A lift screw's nut hangs on a short horizontal arm at the top of each chassis post, and it tries to twist that arm. I need the piece that stiffens the joint on the face toward the nut.

Datum: the crossing of the two centre lines. Post and arm are 25 mm square tubes with flush faces; the post runs down, the arm sideways. The post has 4 mm rivet holes at 0, 25.5 and 86.5 mm below the datum, the arm at 26 and 42 mm out. The nut's block begins 55 mm out on the same face. A magnet 8 mm across is glued to the post 67.5 mm below the datum and must stay in sight of its switch. Another stiffener lies on the opposite face.

The nut pushes up or down with 800 N at worst, 40 mm from the arm's centre line. Dust everywhere. Four a year.

800 N at 40 mm is a twist of 32 N m about the arm. With a plate on each face, their middles 27 mm apart, it becomes about 1.2 kN up in one and down in the other. Both forces lie in the plane of the plates, where thin sheet is strong, so this is a flat L in 2 mm 5052-H32, laser-cut and tumbled.

Both legs are 25 mm wide, like the tubes. The arm stops at 53 mm, 2 mm short of the nut's block, so the block can seat on its own face. The post leg runs to 96.5 mm below the datum to take in the lowest rivet; that holds the plate down beyond the magnet as well as above it. The magnet stands in an 8.2 mm hole. Outer corners are rounded 2 mm for the hands that work there.

The model, in OpenSCAD:

```openscad
// Back gusset. With the gusset on the other face it takes the twist that the lead nut puts on an outrigger, the short arm.
// The origin is the crossing of the centre lines; x runs out along the arm, y down the post.

$fn = 96;

TUBE = 25;
HALF = TUBE / 2;
SHEET = 2;
RIVET = 4.1;
RAIL_Y = 160;
POST_TOP = 385;
OUTRIGGER_Z = POST_TOP - HALF;
ELBOW_RIVETS_Z = [OUTRIGGER_Z, 347];
ELBOW_RIVETS_Y = [186, 202];
BACK_RIVET_Z = 286;
MAGNET_D = 8;
LIFT_POST_Y = 187.5;
LIFT_OUT = LIFT_POST_Y + HALF;
LIFT_DOWN = 285;
TRACK_H = 15;
SWITCH_Z = 590;
EPS = 0.1;

// Drills right through the sheet at each spot.
module holes(d, spots) {
    for (s = spots)
        translate(s)
            cylinder(d = d, h = SHEET + 2 * EPS, center = true);
}

// A flat figure through points, its corners rounded by r.
module outline(points, r) {
    offset(r = -r)
        offset(r = 2 * r)
            offset(delta = -r)
                polygon(points);
}

// A plate of t about z = 0.
module blank(t) {
    linear_extrude(height = t, center = true)
        children();
}

// An L of two tube widths about the crossing of their centre lines.
module elbow(arm, leg) {
    outline([
        [-HALF, -HALF], [arm, -HALF], [arm, HALF],
        [HALF, HALF], [HALF, leg], [-HALF, leg]
    ], 2);
}

OUTRIGGER_GUSSET_RIVETS = [
    for (z = ELBOW_RIVETS_Z) [0, OUTRIGGER_Z - z],
    for (y = ELBOW_RIVETS_Y) [y - RAIL_Y, 0]
];
BACK_GUSSET_RIVETS = concat(OUTRIGGER_GUSSET_RIVETS, [[0, OUTRIGGER_Z - BACK_RIVET_Z]]);
LIFT_MAGNET_Z = SWITCH_Z - LIFT_DOWN;

difference() {
    blank(SHEET)
        elbow(LIFT_OUT + TRACK_H - 2 - RAIL_Y, OUTRIGGER_Z - BACK_RIVET_Z + 10);
    holes(RIVET, BACK_GUSSET_RIVETS);
    holes(MAGNET_D + 0.2, [[0, OUTRIGGER_Z - LIFT_MAGNET_Z]]);
}
```
